This panel closes the back of a control cabinet on a cart, carries its mains inlet, main switch and air outlet, and has to stand up to plugs being pushed in and pulled out in a dusty shop; 200 are needed a year. Taking x from the door's outer face and z from the deck, the panel spans x = 19 to 415 under a 2.28 mm roof whose top is at 630, the door's seal presses on a strip 7 to 19 mm in from the panel's outer face, an end wall has its outer face at x = 413.5, and the deck has M6 nuts at x = 70, 217 and 364, 46 mm in from that outer face. Inlet and switch have 55 mm bodies and M4 screws on a 60 mm square, centred at x = 200, z = 110 and 400, and the outlet filter, centred at x = 200, z = 530, has a 123 × 91 mm body and M4 threaded inserts at 140 × 100 mm.

Thin sheet is enough if its edges are folded, so the panel is 1.52 mm DC01, laser-cut and bent.

Both upright edges turn inward by 22 mm. At the door this lip gives the seal's 12 mm strip a flat face with 3 mm to spare. At the other end it laps the end wall for welding. The foot turns inward by 58 mm, with three 7.5 mm holes over the deck's M6 nuts. The lips start 3 mm up, clear of the foot's bend. This leaves a small gap at each lower corner, which is closed with sealant against the dust once the cabinet stands on the deck, as are the foot and the seams.

Inlet and switch get 56 mm holes, and the filter a 124 × 92 mm window with four 4.5 mm holes. An M4 thread would find only two turns in this sheet, so the eight screws of inlet and switch go into self-clinching nuts, pressed into 5.4 mm holes. The panel ends at 627.7 mm, where the roof lies on it.

The part in build123d (millimetres):

```python
"""Cabinet back. x and z are the brief's; y = 0 is the cabinet's middle, so the panel's outer face is at y = 430."""

from collections import namedtuple
from build123d import *

X, Y, Z = Vector(1, 0, 0), Vector(0, 1, 0), Vector(0, 0, 1)
PITCH = {3: 0.5, 4: 0.7, 5: 0.8, 6: 1, 8: 1.25, 10: 1.5, 12: 1.75}
CLEAR = {3: 3.4, 4: 4.5, 5: 5.5, 6: 6.6, 8: 9, 10: 11, 12: 13.5}
CLINCH = {4: (5.4, 7.9, 2), 5: (6.4, 8.7, 2), 6: (8.7, 11, 4), 8: (10.5, 12.7, 5.5)}  # self-clinching nuts: hole, body, height
THIN = 1.52
DECK_W = 860
CAB_X0, CAB_X1, CAB_Y, CAB_H = 19, 415, DECK_W / 2, 630
CAB_LIP = 22
CAB_FOOT = 58
CAB_BOLTS = [(x, side * (CAB_Y - 46)) for side in (-1, 1) for x in (70, 217, 364)]
VENT_CUT = (124, 92)
VENT_HOLES = (140, 100)
INLET_AT = (200, 110)
ISOLATOR_AT = (200, 400)
OUTLET_AT = (200, 530)
INLET_HOLES = (60, 60)
Bore = namedtuple("Bore", "at along d depth thread sink fit", defaults=(0, 0, ""))  # thread: tapped length; fit: "flat" bottom, "ream" through, blind for a "dowel", or "fine" pitch


def grid(size, at=(0, 0)):
    return [(at[0] + i * size[0] / 2, at[1] + k * size[1] / 2) for i in (-1, 1) for k in (-1, 1)]


def clinched(points, along, m):
    """Self-clinching nuts that lie on the sheet at the points, with their shanks along the way given."""
    return [Bore(Vector(p), along, m, 0) for p in points]


def cut_nut_holes(nuts, t):
    cut_holes([nut._replace(d=CLINCH[nut.d][0], depth=t) for nut in nuts])


def cut_holes(bores):
    """Cuts the holes into the part that is being built. A thread stands at its major diameter."""
    tools = []
    for b in bores:
        mouth = Plane(origin=b.at, z_dir=b.along)
        rim = [(b.sink / 2, 0), (b.d / 2, (b.sink - b.d) / 2)] if b.sink else [(b.d / 2, 0)]
        core = (b.d - PITCH.get(b.d, 0)) / 2
        floor = [(b.d / 2, b.thread), (core, b.thread), (core, b.depth)] if 0 < b.thread < b.depth else [(b.d / 2, b.depth)]
        outline = Wire.make_polygon([(r, 0, z) for r, z in [(0, 0), *rim, *floor, (0, b.depth + 0.3 * b.d * (b.fit == "dowel"))]])
        tools.append(mouth * Solid.revolve(Face(outline), 360, Axis.Z))
    add(tools, mode=Mode.SUBTRACT)


def outline(*points, radius=0):
    with BuildSketch() as sketch:
        Polygon(*points, align=None)
        if radius:
            fillet(sketch.vertices(), radius)
    return sketch.sketch


def oblong(a0, a1, b0, b1, radius=0):
    return outline((a0, b0), (a1, b0), (a1, b1), (a0, b1), radius=radius)


def discs(points, d):
    with BuildSketch() as sketch:
        with Locations(*points):
            Circle(d / 2)
    return sketch.sketch


def folded(points, t, radius=0):
    """The section of a sheet whose middle runs through the points, bent at an inside radius of one thickness unless another is given."""
    points, radius = [Vector(p) for p in points], radius or t
    ways = [(b - a).normalized() for a, b in zip(points, points[1:])]
    pairs = list(zip([ways[0], *ways], [*ways, ways[-1]]))
    mitres = [Z.cross(a + b) * (t / 2 / (1 + a.dot(b))) for a, b in pairs]
    left, right = [p + m for p, m in zip(points, mitres)], [p - m for p, m in zip(points, mitres)]
    with BuildSketch() as sketch:
        Polygon(*left, *right[::-1], align=None)
        for k, (a, b) in list(enumerate(pairs))[1:-1]:
            inner, outer = (left[k], right[k]) if a.cross(b).Z > 0 else (right[k], left[k])
            fillet(sketch.vertices().sort_by_distance(outer)[0], radius + t)
            fillet(sketch.vertices().sort_by_distance(inner)[0], radius)
    return sketch.sketch


def along_x(sketch, x0, x1, mode=Mode.ADD):
    """Extrudes a sketch drawn in (y, z)."""
    extrude(Plane.YZ.offset(x0) * sketch, x1 - x0, dir=X, mode=mode)


def along_y(sketch, y0, y1, mode=Mode.ADD):
    """Extrudes a sketch drawn in (x, z)."""
    extrude(Plane.XZ.offset(-y0) * sketch, y1 - y0, dir=Y, mode=mode)


def along_z(sketch, z0, z1, mode=Mode.ADD):
    extrude(Plane.XY.offset(z0) * sketch, z1 - z0, dir=Z, mode=mode)


ROOF_T = 2.28


def cabinet_end(side):
    """A front or back panel, into the part that is being built."""
    t, y = THIN, side * (CAB_Y - THIN / 2)
    lip = side * (CAB_Y - CAB_LIP)
    along_z(folded([(CAB_X0 + t / 2, lip), (CAB_X0 + t / 2, y), (CAB_X1 - t / 2, y), (CAB_X1 - t / 2, lip)], t), 2 * t, CAB_H - ROOF_T)
    along_x(folded([(y, 20), (y, t / 2), (side * (CAB_Y - CAB_FOOT), t / 2)], t), CAB_X0 + 6, CAB_X1 - 6)
    along_z(discs(CAB_BOLTS, 7.5), 0, t, Mode.SUBTRACT)


INLET_NUTS = clinched([(x, CAB_Y - THIN, z) for at in (INLET_AT, ISOLATOR_AT) for x, z in grid(INLET_HOLES, at)], Y, 4)


def vent_cuts(at):
    return oblong(at[0] - VENT_CUT[0] / 2, at[0] + VENT_CUT[0] / 2, at[1] - VENT_CUT[1] / 2, at[1] + VENT_CUT[1] / 2, 3), discs(grid(VENT_HOLES, at), CLEAR[4])


with BuildPart() as panel:
    cabinet_end(1)
    for hole in (*vent_cuts(OUTLET_AT), discs([INLET_AT, ISOLATOR_AT], 56)):
        along_y(hole, CAB_Y - THIN, CAB_Y, Mode.SUBTRACT)
    cut_nut_holes(INLET_NUTS, THIN)

result = panel.part
```
